The tail of a small toy robot rolls on a loose steel ball, and this piece keeps it there. Datum: the ball's centre, 4 mm above the floor.

- The ball is 8 mm across and turns freely in every direction.
- The body's flat underside is 7.4 above the datum. From it a round post, just under 8 across, comes down to the top of the ball and takes its upward load, up to 95 N in the toy test.
- A rib 1.2 wide and 1.8 deep runs fore and aft under the body, across the post.
- Two 2.2 x 6.5 tapping screws come down through the 1.6 mm body floor at 7.2 to each side.
- A wall of the body stands 5.5 ahead.
- The robot crosses 1.5 mm edges and picks up household dust.
- The ball must not fall out when the robot is lifted.
- 20,000 a year, from a mould without slides.

Since the post takes the weight, the cup only has to guide the ball and hold it in. It is moulded in acetal, which slides well on steel without grease that would gather dust.

The seat is a sphere of 8.2 mm, 0.1 mm clear of the ball all round. It is cut off 2 mm below the ball's centre, where the opening is 7.2 mm across: too small for the ball, and 2 mm above the floor, so the cup clears a 1.5 mm edge. Above the centre the bore is open and slightly tapered. The ball drops in from above and the post then shuts it in, so nothing has to snap and one straight core forms the inside.

Two side bosses, 6.5 mm high, take the screws. Notches across the rim, flared to 2.2 mm, fit over the rib and turn the cup so that its holes meet the screws.

The model, in FreeCAD:

```python
"""Caster cup. The ball drops in from above, and the base's thrust post shuts it in."""

import math
import FreeCAD as App
import Part
from FreeCAD import Vector

DRAFT = 1
RIB_DRAFT = 0.6
RIB = 1.2
PLAY = 0.2  # between mouldings
LEAD_IN = 0.4  # the chamfer where one piece enters another
SEAM_Z = 13
PLATE = 1.6
DECK_Z = SEAM_Z - PLATE
SCREW_L = 6.5
PILOT_D = 1.8
BOSS_D = 5
BALL_D = 8
CUP_D, CUP_BORE, CUP_MOUTH_Z = 10.6, 8.2, 2
CUP_SCREW_Y, CUP_BOSS_H = 7.2, 6.5  # two screws from inside the body hold the cup
CUP_KEY_H = 2  # a rib across the thrust post clocks the cup


def tan(angle):
    return math.tan(math.radians(angle))


def pair(x, y):
    """A place on the left and the same on the right."""
    return [(x, -y), (x, y)]


def pilot_hole(depth):
    """The hole for a screw for plastics, with its lead-in; the mouth lies at z = 0."""
    hole = Part.makeCylinder(PILOT_D / 2, depth, Vector(0, 0, -depth))
    lead_in = Part.makeCone(PILOT_D / 2, PILOT_D / 2 + LEAD_IN, LEAD_IN, Vector(0, 0, -LEAD_IN))
    return hole.fuse(lead_in).removeSplitter()


def cup_body():
    """The caster cup's outside with its two screw bosses, from the mouth up to the deck; the origin is the ball's centre."""
    low, high = CUP_MOUTH_Z - BALL_D / 2, DECK_Z - BALL_D / 2
    body = Part.makeCone(CUP_D / 2 - (high - low) * tan(RIB_DRAFT), CUP_D / 2, high - low, Vector(0, 0, low))
    body = body.makeChamfer(1.5, 0.6, [min(body.Edges, key=lambda e: e.CenterOfMass.z)])

    bottom = high - CUP_BOSS_H
    r_top = BOSS_D / 2
    r_bottom = r_top - CUP_BOSS_H * tan(DRAFT)
    end = Part.makeCone(r_bottom, r_top, CUP_BOSS_H, Vector(0, CUP_SCREW_Y, bottom), Vector(0, 0, 1), 180)
    other_end = end.rotated(Vector(0, 0, 0), Vector(0, 0, 1), 180)
    section = Part.makePolygon([
        Vector(-r_bottom, -CUP_SCREW_Y, bottom),
        Vector(r_bottom, -CUP_SCREW_Y, bottom),
        Vector(r_top, -CUP_SCREW_Y, high),
        Vector(-r_top, -CUP_SCREW_Y, high),
        Vector(-r_bottom, -CUP_SCREW_Y, bottom),
    ])
    middle = Part.Face(section).extrude(Vector(0, 2 * CUP_SCREW_Y, 0))
    bosses = middle.multiFuse([end, other_end]).removeSplitter()
    bosses = bosses.makeFillet(1, [e for e in bosses.Edges if abs(e.CenterOfMass.z - bottom) < 0.01])
    return body.fuse(bosses).removeSplitter()


rim = DECK_Z - BALL_D / 2
part = cup_body()
part = part.cut(Part.makeSphere(CUP_BORE / 2))
mouth = CUP_BORE / 2 + rim * tan(RIB_DRAFT)
part = part.cut(Part.makeCone(CUP_BORE / 2, mouth, rim))
part = part.cut(Part.makeCone(mouth - LEAD_IN, mouth + LEAD_IN, 2 * LEAD_IN, Vector(0, 0, rim - 2 * LEAD_IN)))
for x, y in pair(0, CUP_SCREW_Y):
    part = part.cut(pilot_hole(SCREW_L - PLATE + 0.6).translated(Vector(x, y, rim)))

key_top = (RIB + 2 * LEAD_IN + PLAY) / 2
key_bottom = key_top - LEAD_IN
key = Part.makePolygon([
    Vector(-CUP_D, -key_top, rim),
    Vector(-CUP_D, -key_bottom, rim - CUP_KEY_H),
    Vector(-CUP_D, key_bottom, rim - CUP_KEY_H),
    Vector(-CUP_D, key_top, rim),
    Vector(-CUP_D, -key_top, rim),
])
part = part.cut(Part.Face(key).extrude(Vector(2 * CUP_D, 0, 0)))

result = part.removeSplitter()
Part.show(result)
```
